Something must keep a tap's swinging spout from being pushed out of its socket, yet let it turn by hand, and it has to go on after the spout's nut is already over the tube. The spout's foot offers a groove 1.6 mm wide with an 18.2 mm floor between shoulders 20 mm across, reached from below over a 17.92 mm journal; the nut surrounds it with a 23 mm bore and a flat lip above, whose hole is 20.4 mm. A spring washer pushes up with 80 N and blocked water at 5 bar on the 18 mm socket adds 127 N, all in a greased, damp space, for 50,000 taps a year.

It has to spread over a 20 mm shoulder and then slide against brass, which suits acetal: springy, slippery and cheap to mould at this volume. The ring is 18.4 mm inside, 22.6 mm outside and 1.5 mm thick, with a 2 mm gap. Going over the shoulder opens the gap by π x 1.6 = 5 mm, and then it snaps into the groove.

Once the nut is down, the 23 mm bore lets the ring grow by only 0.4 mm, so it cannot climb out. It bears on the groove over about 47 mm², and 207 N there is 4.4 MPa, light for acetal.

The section is an even rectangle with flat faces, so the mould needs one flat parting and no slides.

The part in FreeCAD (millimetres):

```python
"""Split ring."""

import FreeCAD as App
import Part
from FreeCAD import Vector

SPLIT_D, SPLIT_BORE, SPLIT_T, SPLIT_GAP = 22.6, 18.4, 1.5, 2


def flat_ring(d, bore, thickness):
    return Part.makeCylinder(d / 2, thickness).cut(Part.makeCylinder(bore / 2, thickness))


gap = Part.makeBox(SPLIT_D, SPLIT_GAP, SPLIT_T, Vector(0, -SPLIT_GAP / 2, 0))

result = flat_ring(SPLIT_D, SPLIT_BORE, SPLIT_T).cut(gap).removeSplitter()
Part.show(result)
```
